The two uprights of a robot join at the top in a rounded arch. This is the rear half of its cover. Datum: the centreline of the arch, at the level where the uprights' own covers end.
- Inside runs a bent bar, 30 mm wide fore and aft and 8 thick. Its centreline rises at ±214, turns at radius 94 about points at ±120, and crosses 94 above the datum.
- The upright covers lie between 196 and 231 to either side, and are 68 deep. The crown continues them.
- The front half meets it 12 mm ahead of the centreline, and has M3 threads.
- M3 x 40 cap screws pass the bar from behind, at ±211, 23 up, and at ±100, 94 up.
- Staff may push on it with 40 N. The screw heads must not stand out.

The shape follows the bar: one curved trough that carries on the uprights' section, turns through two quarter circles and runs straight between them. I mould it in ABS with a 2.5 mm wall and paint it to match its neighbours. The tool opens to the rear, so the side faces draw in 0.6 mm on their way back, about 1 degree.

A shell screwed only to the other half would rattle on the bar. So four bosses reach in to the bar's rear face, and each screw clamps 2.5 mm of plastic straight against the metal. A 40 N push from behind then goes into the bar, and the shell bends only about 0.1 mm between the upper screws. From above it is softer: at the seam, midway between those screws, the wall is a free edge 46 mm out from the rear face. There 40 N on one spot presses it in by about 4 mm, short of the bar. The stress is about 20 MPa, half of what ABS yields at, so it springs back, but the seam shows a step while the push lasts.

Each boss is a well from outside, 6.2 mm across at its floor for a 5.5 mm head. The floor lies 16.5 mm below the rear surface, so the heads are out of sight from most angles. The wells widen outward for draft.

The part in build123d (millimetres):

```python
"""Crown rear. x runs to the side, y to the rear and z up the arch; the brief's datum lies at z = 700."""

import math
from functools import cache
from build123d import *

SIDES = (1, -1)
UP = (Align.CENTER, Align.CENTER, Align.MIN)
CLEAR = {3: 3.4, 4: 4.5, 5: 5.5, 6: 6.6, 8: 9}
DRAFT = 1
THIN = 2.5  # wall, and floor of the screw wells
UPRIGHT_L = 700
UPRIGHT_HIGH = (196, 231, 68)
INNER_CHAMFER = (10, 19)
OUTER_CHAMFER = (5, 14)
CROWN_X = 120  # centres of the two bends
CROWN_SPLIT = -12
CHANNEL_X = 205
CHANNEL_WEB = 5
BOW_W = 30
BOW_T = 8
BOW_R = CHANNEL_X + CHANNEL_WEB + BOW_T / 2 - CROWN_X
CROWN_SCREW_ANGLE = 14
CROWN_SCREW_X = 100


def rounded(points, radii):
    """A polygon whose corners have the given radii (0: sharp)."""
    with BuildSketch() as shape:
        with BuildLine():
            Polyline(*points, close=True)
        make_face()
        for point, radius in zip(points, radii):
            if radius:
                fillet(shape.vertices().sort_by_distance((*point, 0))[0], radius)
    return shape.sketch.face()


def trough(points, radii, wall=0, past=2):
    """A shell's section, anticlockwise from rim to rim; with wall, the room in it, which runs past the rim."""
    if wall:
        line = [Vector(*p) for p in points]
        ways = [(b - a).normalized() for a, b in zip(line, line[1:])]
        normals = [Vector(-w.Y, w.X) for w in ways]
        mitres = [(a + b) / (1 + a.dot(b)) for a, b in zip(normals, normals[1:])]
        line = [line[0] + normals[0] * wall - ways[0] * past, *(p + m * wall for p, m in zip(line[1:], mitres)), line[-1] + normals[-1] * wall + ways[-1] * past]
        points = [(p.X, p.Y) for p in line]
    return rounded(points, [0, *(r and max(r - wall, 0.8) for r in radii), 0])


def cone(at, way, d, length, draft=DRAFT):
    """A boss or core pin, d across at its end; it widens along way."""
    return Solid.make_cone(d / 2, d / 2 + length * math.tan(math.radians(draft)), length, Plane(at, z_dir=way))


def crown_body(rear, wall):
    """The front or rear half of the crown; with wall, the room in it."""
    x0, x1, depth = UPRIGHT_HIGH
    way, half = (1 if rear else -1), depth / 2
    lean = 0.6 if rear else 0.15
    points = [(x1, CROWN_SPLIT), (x1 - lean, way * (half - OUTER_CHAMFER[1] + 1)), (x1 - OUTER_CHAMFER[0] - lean, way * half),
              (x0 + INNER_CHAMFER[0], way * half), (x0 + lean, way * (half - INNER_CHAMFER[1] + 2)), (x0, CROWN_SPLIT)]
    radii = [8, 3, 3, 8]
    section = Plane.XY.offset(UPRIGHT_L) * trough(points[::way], radii[::way], wall)
    bend = Axis((CROWN_X, 0, UPRIGHT_L), (0, -1, 0))
    with BuildPart() as crown:
        revolve(section, bend, 90)
        mirror(about=Plane.YZ)
        extrude(section.rotate(bend, 90), amount=2 * CROWN_X, dir=(-1, 0, 0))
    return crown.part


def crown_screws():
    """Where the four screws pass through the bent bar: x and z."""
    a = math.radians(CROWN_SCREW_ANGLE)
    return [(s * x, UPRIGHT_L + z) for s in SIDES for x, z in ((CROWN_X + BOW_R * math.cos(a), BOW_R * math.sin(a)), (CROWN_SCREW_X, BOW_R))]


@cache
def crown_rear_skin():
    with BuildPart() as skin:
        add(crown_body(True, 0))
        for x, z in crown_screws():
            add(cone((x, BOW_W / 2 + THIN, z), (0, 1, 0), 6.2, 20), mode=Mode.SUBTRACT)
    return skin.part


@cache
def crown_rear_room():
    with BuildPart() as room:
        add(crown_body(True, THIN))
        for x, z in crown_screws():
            add(cone((x, BOW_W / 2, z), (0, 1, 0), 10, 20), mode=Mode.SUBTRACT)
            with Locations(Plane((x, BOW_W / 2, z), z_dir=(0, 1, 0))):
                Cylinder(CLEAR[3] / 2, THIN, align=UP)
    return room.part


skin = crown_rear_skin()
room = crown_rear_room()

with BuildPart() as shell:
    add(skin)
    add(room, mode=Mode.SUBTRACT)

result = shell.part
```
